- Front half of a tilting housing for a tiny camera on a toy aircraft's nose. It holds the camera and ends the tilt.
- Datum: centre of the tilt axis. X along the axis, Z along the view, Y down when level. In mm.
- Back half: meets this one at Z 0, the plane of the axis.
- Pivots: fixed pins 3.6 across, from X ±5.4 outward to cheeks at ±9.4, each with a 3 x 1 O-ring at ±6.8 in a groove 3.0 across.
- Travel: level to 70 degrees down. Each cheek has a pocket that reaches X ±11.1, open beyond 2.1 radius. It ends in an upright face through the axis and in a face 2.0 below a line that rises forward at 20 degrees.
- Camera: 8 x 8 x 2.1, with a barrel 6.3 across and 2.8 long, its shoulder at Z 6.1.
- Floor: 6.35 below the axis.
- Set by finger, 200,000 a year; no adhesive near the pivots.

Splitting the housing on the tilt axis lets two simple halves close round fixed pins. This half therefore carries half of each bearing: a 3.8 mm bore, and a 4.6 mm seat that squeezes the O-ring by 0.2 mm for friction.

It is injection-moulded ABS, 18.5 mm wide, which leaves 0.15 mm to each cheek, and 12.2 high, which clears the floor by 0.25 when level. From about 3 degrees down it touches the floor, and at 70 degrees its front edge reaches 3.5 mm lower still, so the aircraft then stands on it, nose up. The bearing ribs are one with the side walls, 3.2 mm thick together, so the mould needs no thin blade between them.

The camera's barrel presses into six flats, 0.045 mm tight each, and ends 0.2 mm behind the front face, out of harm's way. Two ribs keep the camera square.

Four pegs, 1.3 mm across and 2.6 long, press into the back half without glue. A tab 2 mm thick on each side runs in the cheek's pocket. Its rear face stops the housing at level and its front face at 70 degrees.

The part in build123d (millimetres):

```python
"""Camera front."""

import math
from functools import cache
from build123d import *

WALL = 1.0
CASE_WALL = 1.2  # the housing's walls
RIB = 1.0
DRAFT = 0.6  # degrees
PLAY = 0.2  # of the camera between its two ribs, both sides together
GRIP_TIGHT = 0.09
PIN_D = 3.6
RING_X = 6.8
RING_BORE, RING_CORD, RING_SQUEEZE = 3, 1, 0.2
STOP_R, STOP_T, STOP_X = (2.3, 4), 2, 10.9
HOUSING_W, HOUSING_H, HOUSING_CORNER = 18.5, 12.2, 2.8  # level, it clears the ground
HOUSING_BROW = 6.1
HOUSING_FRONT = 9.1
HOUSING_BEVEL = 2.4
PEG_Y, PEG_D, PEG_L, BEARING_T = 3.6, 1.3, 2.6, 1.5  # four pegs on the bearing ribs press the halves together
MODULE_W = 8
BARREL_D = 6.3
CUT = Mode.SUBTRACT


def slope(height, draft=DRAFT):
    return abs(height) * math.tan(math.radians(draft))


class Post(BasePartObject):
    """A round along Z: diameter d at its tip, wider at its root by the draft."""

    def __init__(self, d, root, tip, draft=DRAFT, mode=Mode.ADD):
        plane = Plane((0, 0, tip), x_dir=(1, 0, 0), z_dir=(0, 0, root - tip))
        height = abs(root - tip)
        solid = Solid.make_cone(d / 2, d / 2 + slope(height, draft), height, plane) if draft else Solid.make_cylinder(d / 2, height, plane)
        super().__init__(solid, mode=mode)


class Slab(BasePartObject):
    """A block along Z: it spans xs and ys at its tip, with round corners, and is larger at its root by the draft."""

    def __init__(self, xs, ys, root, tip, corner=0, draft=DRAFT, mode=Mode.ADD):
        wires = []
        for z, more in ((root, slope(root - tip, draft)), (tip, 0)):
            face = Face.make_rect(abs(xs[1] - xs[0]) + 2 * more, abs(ys[1] - ys[0]) + 2 * more, Plane((sum(xs) / 2, sum(ys) / 2, z)))
            wires.append((face.fillet_2d(corner + more, face.vertices()) if corner else face).outer_wire())
        super().__init__(Solid.make_loft(wires, ruled=True), mode=mode)


def span(width, middle=0):
    return middle - width / 2, middle + width / 2


def hex_bore(shaft_d):
    """Six flats that yield to a shaft, two of them square to X."""
    with BuildSketch() as bore:
        RegularPolygon((shaft_d - GRIP_TIGHT) / 2, 6, major_radius=False, rotation=30)
    return bore.sketch


def housing_section(inset):
    return RectangleRounded(HOUSING_W - 2 * inset, HOUSING_H - 2 * inset, max(HOUSING_CORNER - inset * 0.6, 0.5))


def housing_pivot():
    """The pins' bearings and the friction rings' seats."""
    with BuildPart() as bore:
        Cylinder(PIN_D / 2 + 0.1, HOUSING_W + 0.4, rotation=(0, 90, 0))
        Cylinder(RING_BORE / 2 + RING_CORD - RING_SQUEEZE, 2 * RING_X + 2, rotation=(0, 90, 0))
    return bore.part


@cache
def camera_front_outside():
    with BuildPart() as half:
        for z, inset in ((0, 0), (HOUSING_BROW, 0.1), (HOUSING_FRONT, HOUSING_BEVEL)):
            with BuildSketch(Plane.XY.offset(z)):
                housing_section(inset)
        loft(ruled=True)
        Slab(span(2 * STOP_X), (-STOP_R[1], -STOP_R[0]), 0, STOP_T, draft=0)  # the tabs that end its travel
        Post(BARREL_D + 0.2, HOUSING_FRONT, HOUSING_FRONT - WALL, mode=CUT)
        Post(BARREL_D + 0.2, HOUSING_FRONT, HOUSING_FRONT - 0.3, draft=45, mode=CUT)
    return half.part


@cache
def camera_front_room():
    """The room inside, and the same reaching beyond the seam, past the pegs"""
    with BuildPart() as room:
        for z, inset in ((0, CASE_WALL), (HOUSING_BROW - 0.3, CASE_WALL + 0.1), (HOUSING_FRONT - CASE_WALL, HOUSING_BEVEL + 0.6)):
            with BuildSketch(Plane.XY.offset(z)):
                housing_section(inset)
        loft(ruled=True)
        Slab(span(MODULE_W + 0.3), span(HOUSING_H), HOUSING_FRONT, HOUSING_BROW, mode=CUT)  # the module's seat
        for x in span(MODULE_W + PLAY + RIB):  # keep the module from turning
            Slab(span(RIB, x), span(MODULE_W - 2), HOUSING_FRONT, HOUSING_BROW - 1.2, mode=CUT)
        extrude(Pos(0, 0, HOUSING_BROW) * hex_bore(BARREL_D), amount=HOUSING_FRONT - HOUSING_BROW - WALL)  # grips the module's barrel
        Post(BARREL_D - 0.1, HOUSING_BROW, HOUSING_BROW + 0.4, draft=45)
        for hand in (1, -1):  # the bearing ribs are one with the side walls
            Slab((hand * (RING_X - BEARING_T / 2), hand * HOUSING_W / 2), span(HOUSING_H), HOUSING_FRONT, 0, mode=CUT)
        add(housing_pivot())
        Slab(span(30), span(30), 0, -PEG_L - 2, draft=0)
        with GridLocations(2 * RING_X, 2 * PEG_Y, 2, 2):
            Post(PEG_D, 0, 0.3 - PEG_L, draft=0, mode=CUT)
            Post(PEG_D - 2 * slope(0.3, 30), 0.3 - PEG_L, -PEG_L, draft=30, mode=CUT)
    return room.part


with BuildPart() as half:
    add(camera_front_outside())
    Slab(span(20), span(20), 0, -PEG_L - 1, draft=0)  # stock for what reaches beyond the seam
    add(camera_front_room(), mode=CUT)

result = half.part
```
